Two corners of a machine guard need an upright that stands on the deck and ends level with the roof, 1,140 mm above it. Horizontal 40 mm bars butt against two adjacent faces, with their centres 20, 300 and 1,120 mm above the deck (at 300 mm on one face of one corner only); each has a screw in its end that is tightened with a 5 mm key from the post's far side. Doors hang on the two outer faces, opposite those. The heaviest weighs 8 kg, is 514 mm wide and has hinges 760 mm apart; the widest weighs 7 kg, is 564 mm wide and has hinges 500 mm apart. The hinges may sit at other heights on other corners. Make 72 a year, for indoor use.

The heaviest door pulls on its top hinge with about 8 x 9.81 x 0.26 / 0.76 = 27 N, and the widest with about 7 x 9.81 x 0.28 / 0.5 = 38 N, so the load is small and access for fixing decides the shape. I choose 40 x 40 mm slotted 6063 profile, sawn to 1,140 mm. Hinge nuts slide in its slots to any height, and the heads of the bars' end screws slide in the same way.

At 20, 300 and 1,120 mm, 6.5 mm holes run right through the post in both directions, so the 5 mm key reaches each screw from the far side. Both corners take the same drilling, although not every corner has a bar at 300 mm; one piece number is worth a few spare holes. The core stays untapped, because nothing is screwed onto the top and a plain bore takes an end cap.

The part in CadQuery (millimetres):

```python
"""Tall post."""

import cadquery as cq

BAR, SLOT, LIP, SLOT_INSIDE, SLOT_FLOOR, SLOT_DEPTH = 40, 8.2, 4, 20, 14, 11
HALF = BAR / 2
CORE = 6.8
KEY_HOLE = 6.5
DECK_Z = 740
ROOF_Z = 1880
MID_Z = 1040
EAVES_Z = ROOF_Z - BAR
POST_H = EAVES_Z - DECK_Z


def slotted_bar(length):
    """A length of slotted profile along z."""
    taper = SLOT_DEPTH - (SLOT_INSIDE - SLOT_FLOOR) / 2
    side = [(SLOT / 2, 0), (SLOT / 2, LIP), (SLOT_INSIDE / 2, LIP), (SLOT_INSIDE / 2, taper), (SLOT_FLOOR / 2, SLOT_DEPTH)]
    outline = side + [(-x, y) for x, y in side[::-1]]
    slot = cq.Workplane("XY", origin=(0, -HALF, 0)).polyline(outline).close().extrude(length)

    bar = cq.Workplane("XY").rect(BAR, BAR).extrude(length).edges("|Z").fillet(2)
    bores = (
        cq.Workplane("XY")
        .circle(CORE / 2)
        .rarray(BAR - 10, BAR - 10, 2, 2)
        .rect(6, 6)
        .extrude(length)
    )
    bar = bar.cut(bores)
    for angle in (0, 90, 180, 270):
        bar = bar.cut(slot.rotate((0, 0, 0), (0, 0, 1), angle))
    return bar


def key_holes(plane, zs):
    """Ways for the key to the core screws of the bars that butt against this one."""
    return cq.Workplane(plane).pushPoints([(0, z) for z in zs]).circle(KEY_HOLE / 2).extrude(HALF, both=True)


length = POST_H + BAR
rails = (HALF, MID_Z - DECK_Z, POST_H + HALF)

result = slotted_bar(length).cut(key_holes("YZ", rails)).cut(key_holes("XZ", rails))
```
